- Long rail under one edge of a slatted shelf in a garden table that ships knocked down; the buyer joins it to the legs.
- Datum: mid-length, on the line of the leg bolts; z up, y toward the shelf's middle.
- Leg faces at x = ±517.5, reaching from y = -37.5 to 12.5. Each has a hole for an M6 x 90 bolt, which reaches 30 mm past the face, and an 8.4 mm hole, 16 mm deep, at z = 12.
- The outer slat is glued on top at z = 20.
- Three battens end at y = 12.5, at x = -450, 0 and 450, with tenons 30 wide, 6 thick and 18 long, centred at z = 5.
- Worst load: a 25 kg bag of soil at mid-length.
- Outdoors; 4,000 a year.

The rail must carry a 25 kg bag at the middle of a 1,035 mm span and take a removable joint in its end grain, where screws hold poorly. I use oiled acacia, 30 mm high and 25 mm thick: 250 x 1,035 / 4 / 3,750 = 17 MPa, which a sound hardwood takes even before the glued slat helps.

At each end the bolt enters a 7 mm bore and pulls on a barrel nut, dropped into a 10.2 mm cross hole 25 mm from the end. The cross hole opens on the inner face, out of sight. A glued 8 mm dowel, 12 mm above the bolt, stops the rail turning; 4.4 mm of wood remains between the two bores.

The three batten mortises are 35 x 6.2 mm and 19 mm deep, at mid-height where bending stress is least. The outer two end 15 mm short of the bolt bores. All holes are stock drill sizes, bored in a jig.

The model, in CadQuery:

```python
"""Shelf rail. Its origin is the middle of the section, 5 mm above the line of the leg bolts."""

import cadquery as cq

EASE = 1.5  # radius on the edges of the wood
FIT, ROOM = 0.2, 1  # mortise over tenon; room under the end of a tenon, dowel or screw
BATTEN_TENON = (30, 6, 18)
BOLT_HOLE = 7
BARREL_L = 12
BARREL_HOLE = 10.2
BARREL_IN = 25
DOWEL_L = 30
GLUE_HOLE = 8.1
BOLT_BORE, DOWEL_BORE = BARREL_IN + 10, DOWEL_L / 2 + ROOM
SLAT_T = 15
BATTEN_T = 18
BATTEN_TENON_Z = (BATTEN_T - BATTEN_TENON[1]) / 2
FRAME_L = 1155
LEG_W = 60
SPAN = FRAME_L - 2 * LEG_W
BARREL_X = SPAN / 2 - BARREL_IN
SHELF_Z = 185
RAIL_H = 30
SHELF_UNDER = SHELF_Z - SLAT_T
RAIL_T = 25
END_RAIL_H = 40
RAIL_Z = SHELF_UNDER - RAIL_H / 2
END_RAIL_Z = SHELF_UNDER - END_RAIL_H / 2
RAIL_BOLT_Z, RAIL_DOWEL_Z = END_RAIL_Z - RAIL_Z, 7  # the bolt also pins the end rail's tenon
BATTEN_XS = (-450, 0, 450)
BATTEN_Z = SHELF_UNDER - BATTEN_T / 2
SHELF_MORTISE_Z = BATTEN_Z - BATTEN_TENON_Z - RAIL_Z  # its tenon is flush with the batten's underside
ENDS = (-1, 1)


def mortise_for(tenon):
    """Length, width and depth; the round ends wedge the tenon's corners."""
    return tenon[0] + tenon[1] - 1, tenon[1] + FIT, tenon[2] + ROOM


def board(length, width, height):
    """Moulded stock along x, with eased edges."""
    return cq.Workplane("XY").box(length, width, height).edges("|X").fillet(EASE)


def bolted(thickness, height, bolt_zs, dowel_z):
    """A long rail, bored at both ends for bolts, barrel nuts and a dowel; +y is its inner face."""
    rail = board(SPAN, thickness, height)
    for end in ENDS:
        rail = (
            rail.copyWorkplane(cq.Workplane("YZ", origin=(end * SPAN / 2, 0, 0)))
            .pushPoints([(0, z) for z in bolt_zs])
            .circle(BOLT_HOLE / 2)
            .cutBlind(-end * BOLT_BORE)
            .copyWorkplane(cq.Workplane("YZ", origin=(end * SPAN / 2, 0, 0)))
            .pushPoints([(0, dowel_z)])
            .circle(GLUE_HOLE / 2)
            .cutBlind(-end * DOWEL_BORE)
        )
    return (
        rail.copyWorkplane(cq.Workplane("XZ", origin=(0, thickness / 2, 0)))
        .pushPoints([(end * BARREL_X, z) for end in ENDS for z in bolt_zs])
        .circle(BARREL_HOLE / 2)
        .cutBlind((thickness + BARREL_L) / 2)
    )


mortise_l, mortise_w, mortise_depth = mortise_for(BATTEN_TENON)

result = (
    bolted(RAIL_T, RAIL_H, [RAIL_BOLT_Z], RAIL_DOWEL_Z)
    .copyWorkplane(cq.Workplane("XZ", origin=(0, RAIL_T / 2, 0)))
    .pushPoints([(x, SHELF_MORTISE_Z) for x in BATTEN_XS])
    .slot2D(mortise_l, mortise_w)
    .cutBlind(mortise_depth)
)
```
